Cross member at the back of a drone's load carrier, 100 a year. Datum: centre of the beam, its underside, its rear face; left and right as seen from behind.

Two 10 mm side bars run fore and aft at 205.6 mm either side, axes 9.5 mm up, and stick out behind. Clamps on them stand 1.5 mm above the underside, each with M3 screws 8 mm either side of its bar. All M3 screws are vertical, 9 mm in from the rear face. The others, on both sides, are at 112 mm (deck posts), 190 mm (drawer runners, hung below) and 223 mm (end bars).

A locking plunger with an M8 thread stands upright 157 mm to the right, also 9 mm in. A push button with an M7 bush faces rearward at the centre, 8 mm up.

The loaded drawer passes 5.5 mm below the underside. Drawn out 158 mm with 30 N in it, it loads the beam with 30 x 254 / 192 = 40 N through the runners.

No leg may hang down, because the drawer passes close below. I use a 15 x 15 x 1.5 mm aluminium angle with one leg flat and the other standing up at the rear. The flat leg takes all vertical screws; the upright gives stiffness and a face for the button.

The 40 N arrives at the runners, only 15.6 mm inside the side bars that carry the beam, so bending is slight and thin angle is enough.

The beam is sawn to 464 mm, which leaves 9 mm beyond the outermost screws. Ten 3.4 mm holes and one of 8.2 mm for the plunger are drilled in a jig, as is the button's 7.2 mm hole in the upright.

The side bars cross the upright, so it has a notch 12 mm wide at each. The notches have a round bottom 1 mm clear of the bar and are open at the top, so the beam can be offered up from below. 6063-T6 is the usual alloy for such angle.

The part in OpenSCAD (millimetres):

```openscad
// Rear beam. Its leg stands up, so that the basket passes under it.

$fn = 96;

M3_CLEAR = 3.4;
SKID_X = 269;
SKID_Z = 10;
SPLAY = 26;
BAR_Z = 140;
GRIP_H = 8;
GRIP_PITCH = 16;
POST_X = 112;
ANGLE = 15;
ANGLE_T = 1.5;
FRAME_X = 232;
FRAME_Y = 105;
FRAME_Z = BAR_Z - GRIP_H;
BEAM_Y = 96;
CORNER_X = 223;
BEAM_Z = FRAME_Z - ANGLE_T;
RUNNER_SCREW_X = 190;
LATCH_X = -157;
LATCH_HOLE = 8.2;
RAIL_NOTCH = 12;  // the side bars pass through the rear beam's upright leg
BUTTON_Z = 138.5;
BUTTON_HOLE = 7.2;
eps = 0.01;

function leg_x(z) = SKID_X - (z - SKID_Z) * tan(SPLAY);

BAR_X = leg_x(BAR_Z);
BEAM_HOLES = [
    for (s = [-1, 1])
        for (x = [POST_X, RUNNER_SCREW_X, BAR_X - GRIP_PITCH / 2, BAR_X + GRIP_PITCH / 2, CORNER_X])
            s * x
];

// Runs along x; the heel is on the axis, the legs point to +y and +z.
module angle_bar(length) {
    rotate([90, 0, 90])
        linear_extrude(length, center = true)
            polygon([[0, 0], [ANGLE, 0], [ANGLE, ANGLE_T], [ANGLE_T, ANGLE_T], [ANGLE_T, ANGLE], [0, ANGLE]]);
}

module beam_hole(x, d) {
    translate([x, FRAME_Y - BEAM_Y, -eps])
        cylinder(d = d, h = ANGLE_T + 2 * eps);
}

module make_carrier_beam() {
    difference() {
        angle_bar(2 * FRAME_X);
        for (x = BEAM_HOLES)
            beam_hole(x, M3_CLEAR);
    }
}

difference() {
    make_carrier_beam();
    beam_hole(-LATCH_X, LATCH_HOLE);
    translate([0, ANGLE_T + eps, 0])
        rotate([90, 0, 0])
            linear_extrude(ANGLE_T + 2 * eps) {
                translate([0, BUTTON_Z - BEAM_Z])
                    circle(d = BUTTON_HOLE);
                for (s = [-1, 1])
                    translate([s * BAR_X, BAR_Z - BEAM_Z]) {
                        circle(d = RAIL_NOTCH);
                        translate([-RAIL_NOTCH / 2, 0])
                            square([RAIL_NOTCH, ANGLE]);
                    }
            }
}
```
